This is the sliding jaw of a pneumatic gripper, two in each, 6,000 a year. x counts outward from the gripper's centre with the jaw shut, z forward from the rails' mid-height.

- Travel: 12.5 mm outward.
- Rails: 5 mm thick, inner edges at y ±7, ends at x 42.5. Running play of 0.04 to 0.06 mm, without adjustment.
- Lever: pivot at x 29.5, z −12.5, eye radius 6.5. A head 6.85 mm across and 8 mm thick, on a 12.5 mm arm, drives the jaw with up to 830 N. A 27 mm arm points inward and swings 30° either side of level.
- Ledges below at z −6.4. A rod head 14.5 mm across rises on the centre line to z 6.5 as the jaws open.
- Cover: windows 20.6 mm wide; bridge to x 13, underside z 7.2; side walls from x 42.8 to 43.8, ending at z 9.
- Fingers: two M6 and a midway 5 H8 hole, pitch 8.5 mm, usable from both faces; gripping faces at x 16.
- Loads: 380 N along z, or 25 N m along or across travel.

The tipping moment wants a long foot, and the cover leaves room for one under its bridge. So the foot runs 15.3 mm inward of the gripping face and is 28.8 mm long in all. At 25 N m the groove walls then see a peak of about 41 MPa.

The grooves slide on steel, so the jaw is 420 stainless steel, hardened and ground. Investment casting gives the stepped shape; milling finishes the finger faces, grooves and socket. Grooves 5.04 mm high, with floors 6.97 mm from the middle, set the play.

Opening carries the 26.5 mm block over the cover's wall. A neck of 13.5 × 20 mm joins block and foot and holds the block 1.2 mm clear of the wall.

The lever's head works in a closed socket, 7 × 11 mm, which leaves the groove walls whole but only 1.5 mm of steel behind them. A way under the foot rises inward, because the long arm swings up as the jaw opens.

CAD program (CadQuery, mm):

```python
"""Jaw. x counts outward from the gripping face (the brief's x 16), z forward from the foot's underside (the brief's z -6).

RAIL_Z, GUIDE_Z, JAW_Z and HOUSING_L count from the gripper's rear face.
"""

import cadquery as cq

BODY_L = 65
CAP_L, JAW_OUT = 45, 32
HOUSING_L = BODY_L + CAP_L
EDGE = 0.5  # edge breaks
LEAD, THREAD_LEAD = 0.3, 0.1  # lead-ins of seats; countersinks beyond a thread's major diameter
STROKE = 27
RAIL_W = 12
RAIL_T = 5
RAIL_Y, RAIL_Z = 7, 98.5  # inner edge and underside
GUIDE_Z = RAIL_Z + RAIL_T / 2
PLAY, GROOVE_PLAY = 0.06, 0.04  # running fits, in all
PIVOT_X = 29.5
LONG_ARM, SHORT_ARM = 27, 12.5
JAW_STROKE = STROKE * SHORT_ARM / LONG_ARM
HEAD_SLOT = 7
JAW_GAP, JAW_W, JAW_T = 32, 26.5, 20
JAW_Z = 95  # underside of the foot
JAW_H = HOUSING_L + JAW_OUT - JAW_Z
NECK_GAP = 1.2  # the block's overhang clears the cap's side wall, also when the polyamide is moist and warm
NECK_W, NECK_H = 13.5, HOUSING_L + NECK_GAP - JAW_Z
FOOT_IN, FOOT_H, FOOT_LEAD, SHOULDER_R = JAW_GAP / 2 - 0.7, 12.7, 0.8, 1  # the foot runs on under the bridge
WAY_W, WAY_H, WAY_RISE, WAY_RUN, WAY_R = 9.2, 3, 3.5, 10, 0.8  # way for the lever under the foot, rising inward
HEAD_X = PIVOT_X - JAW_STROKE / 2 - JAW_GAP / 2
SOCKET_W, SOCKET_H, SOCKET_R = 11, 10, 1.5  # closed socket for the lever's head, which leaves the grooves' walls whole
GROOVE_Y, GROOVE_Z, GROOVE_H = RAIL_Y - PLAY / 2, GUIDE_Z - JAW_Z, RAIL_T + GROOVE_PLAY  # floor, middle and width of the grooves
ROOT_R, GREASE_D, GREASE_X = 0.5, 6, -1  # roots of grooves and socket; grease pocket in the middle of each groove
FINGER_D, DOWEL_D, FINGER_PITCH, FINGER_TOP = 6, 5, 8.5, 7.5  # finger face: 2 x M6 and a 5 H8 dowel hole
DOWEL_Z = JAW_H - FINGER_TOP - FINGER_PITCH
FINGER_Z = (DOWEL_Z - FINGER_PITCH, DOWEL_Z + FINGER_PITCH)


def lever_way():
    """The room for the lever under the jaw's foot, with the socket for its head."""
    way = (
        cq.Workplane("XZ")
        .polyline([(-FOOT_IN, 0), (NECK_W, 0), (NECK_W, WAY_H), (WAY_RUN - FOOT_IN, WAY_H), (-FOOT_IN, WAY_H + WAY_RISE)])
        .close()
        .extrude(WAY_W / 2, both=True)
        .faces("|Y")
        .edges(cq.selectors.BoxSelector((-FOOT_IN + 1, -WAY_W, WAY_H - WAY_R), (NECK_W - 1, WAY_W, WAY_H + WAY_RISE)))
        .fillet(WAY_R)
    )
    # The socket, and its wider mouth with a lead-in
    socket = (
        cq.Workplane("XY", origin=(HEAD_X, 0, 0))
        .box(HEAD_SLOT, SOCKET_W, SOCKET_H, centered=(True, True, False))
        .edges("|Z").fillet(SOCKET_R)
        .faces(">Z").edges().fillet(ROOT_R)
    )
    mouth = (
        cq.Workplane("XY", origin=(HEAD_X, 0, 0))
        .box(HEAD_SLOT + 2 * LEAD, SOCKET_W + 2 * LEAD, WAY_H + LEAD, centered=(True, True, False))
        .edges("|Z").fillet(SOCKET_R + LEAD)
        .faces(">Z").edges().chamfer(LEAD)
    )
    return way.union(socket).union(mouth)


def guide_groove():
    """The room of the groove in the jaw's +Y flank; lips and ends have lead-ins."""
    wall, lip, run = GROOVE_H / 2, JAW_T / 2 - LEAD, 2 * LEAD
    groove = (
        cq.Workplane("YZ", origin=(-FOOT_IN, 0, GROOVE_Z))
        .polyline([(GROOVE_Y, -wall), (lip, -wall), (lip + run, -wall - run), (lip + run, wall + run), (lip, wall), (GROOVE_Y, wall)])
        .close()
        .extrude(FOOT_IN + NECK_W)
        .edges("|X and <Y").fillet(ROOT_R)
    )
    end = cq.Sketch().rect(RAIL_W, GROOVE_H + 2 * LEAD).vertices().fillet(ROOT_R + LEAD)
    for x, inward in ((-FOOT_IN, 1), (NECK_W, -1)):
        plane = cq.Plane((x, GROOVE_Y - LEAD + RAIL_W / 2, GROOVE_Z), (0, 1, 0), (inward, 0, 0))
        groove = groove.union(cq.Workplane(plane).placeSketch(end).extrude(LEAD, taper=45))
    grease = (
        cq.Workplane("XZ", origin=(GREASE_X, GROOVE_Y + 2 * ROOT_R, GROOVE_Z))
        .circle(GREASE_D / 2)
        .extrude(-RAIL_W)
    )
    return groove.union(grease)


def jaw_blank():
    """The jaw without its holes."""
    # Foot, neck and block, with their edges broken
    blank = (
        cq.Workplane("XZ")
        .polyline([(-FOOT_IN, 0), (NECK_W, 0), (NECK_W, NECK_H), (JAW_W, NECK_H), (JAW_W, JAW_H), (0, JAW_H),
                   (0, FOOT_H), (-FOOT_IN, FOOT_H)])
        .close()
        .extrude(JAW_T / 2, both=True)
    )
    for x, z in ((NECK_W, NECK_H), (0, FOOT_H)):
        blank = blank.edges(cq.selectors.NearestToPointSelector((x, 0, z))).fillet(SHOULDER_R)
    blank = (
        blank.edges("|Y and <Z").chamfer(FOOT_LEAD)
        .edges("|Y and >Z").chamfer(EDGE)
        .faces("|Y").edges().chamfer(EDGE)
    )
    # Guide grooves, the lever's way and the socket for its head
    groove = guide_groove()
    return blank.cut(groove).cut(groove.mirror("XZ")).cut(lever_way())


def finger_hole(d, lead, z):
    """The room of a hole through the block at that height, with 90 degree countersinks on both faces."""
    return (
        cq.Workplane("XZ", origin=(0, 0, z))
        .polyline([(0, 0), (0, d / 2 + lead), (lead, d / 2), (JAW_W - lead, d / 2), (JAW_W, d / 2 + lead), (JAW_W, 0)])
        .close()
        .revolve(360, (0, 0), (1, 0))
    )


jaw = jaw_blank()
# Finger holes, countersunk on both faces
for d, lead, heights in ((FINGER_D, THREAD_LEAD, FINGER_Z), (DOWEL_D, LEAD, [DOWEL_Z])):
    for z in heights:
        jaw = jaw.cut(finger_hole(d, lead, z))

result = jaw
```
